The rear of a servo motor needs a closure that also centres the rotor's back bearing and carries a brake, 600 a year, in air of up to 40 °C. From its joint with the housing, which has a bore of 115.05 mm and an outside of 138, the 6204 bearing (47 x 14 mm) starts 3 mm inside the motor and is pushed forward by a wave spring 1.5 mm high when fitted; a 19 mm shaft passes out through the middle. Six M5 tie screws run through on a 127 mm circle, and on the outer face sits a 103 mm brake of 1.9 kg and 8 N m, with three M5 screws on a 90 mm circle, each midway between two tie screws, that reach 10 mm beyond its seat.

What matters is that the bearing runs true to the housing. I turn the 115 mm spigot and the 47 mm bearing seat in one chucking, so their error is the lathe's alone. To this the spigot's play in the housing, 115.05 - 115 = 0.05 mm, can add 0.025 mm off centre, which is little beside the rotor's air gap of 0.6 mm.

The thickness adds up from the middle: 14 mm of bearing, 1.5 mm of spring and a lip of 3.5 mm behind it make 19 mm, of which 3 mm is the spigot. The lip's 40 mm opening leaves a ledge 3.5 mm wide for the spring and ample room round the shaft.

Aluminium 6061-T6 is light, cuts quickly and leads the brake's heat into the housing. The brake's 8 N m is only 8 / (3 x 0.045) = 59 N across each screw, which the clamped joint holds by friction. What pulls at the threads is the tightening, about 7 kN for an M5 screw of class 8.8. With 10 mm engaged, threads cut straight into the aluminium shear over about pi x 5 x 10 / 2 = 79 mm2 and hold 16 kN at 200 MPa, so they are enough.

The tie screws pass through plain 5.5 mm holes. Anodising protects the surface.

The model, in CadQuery:

```python
"""End shield."""

import cadquery as cq

CLEAR = {3: 3.4, 4: 4.5, 5: 5.5, 6: 6.6, 8: 9, 10: 11, 16: 17}  # ISO 273 clearance holes
LEAD_IN = 0.5
DRIVE_D = 138
TIE_PCD = 127
SHIELD_T = 16
SHIELD_SPIGOT = 3
STATOR_D = 115
WAVE_FITTED = 1.5
REAR_BEARING = (20, 28.6, 47, 14)
BRAKE_PCD = 90

bore, floor = REAR_BEARING[2], REAR_BEARING[3] + WAVE_FITTED - SHIELD_SPIGOT

spigot = cq.Workplane("XY").circle(STATOR_D / 2).extrude(-SHIELD_SPIGOT)

shield = (
    cq.Workplane("XY")
    .circle(DRIVE_D / 2)
    .extrude(SHIELD_T)
    .edges("%CIRCLE")
    .chamfer(LEAD_IN)
    .union(spigot)
)

# Bearing seat, open to the spigot side
shield = (
    shield.faces("<Z")
    .workplane(origin=(0, 0, 0))
    .cboreHole(40, bore, floor + SHIELD_SPIGOT)
)
shield = shield.faces("<Z").edges().chamfer(LEAD_IN)
shield = shield.faces(">Z").edges(cq.selectors.RadiusNthSelector(0)).chamfer(LEAD_IN)

shield = (
    shield.faces(">Z")
    .workplane(origin=(0, 0, 0))
    .polarArray(TIE_PCD / 2, 0, 360, 6)
    .hole(CLEAR[5])
)
shield = (
    shield.faces(">Z")
    .workplane(origin=(0, 0, 0))
    .polarArray(BRAKE_PCD / 2, 30, 360, 3)
    .hole(5)  # M5
)

result = shield
```
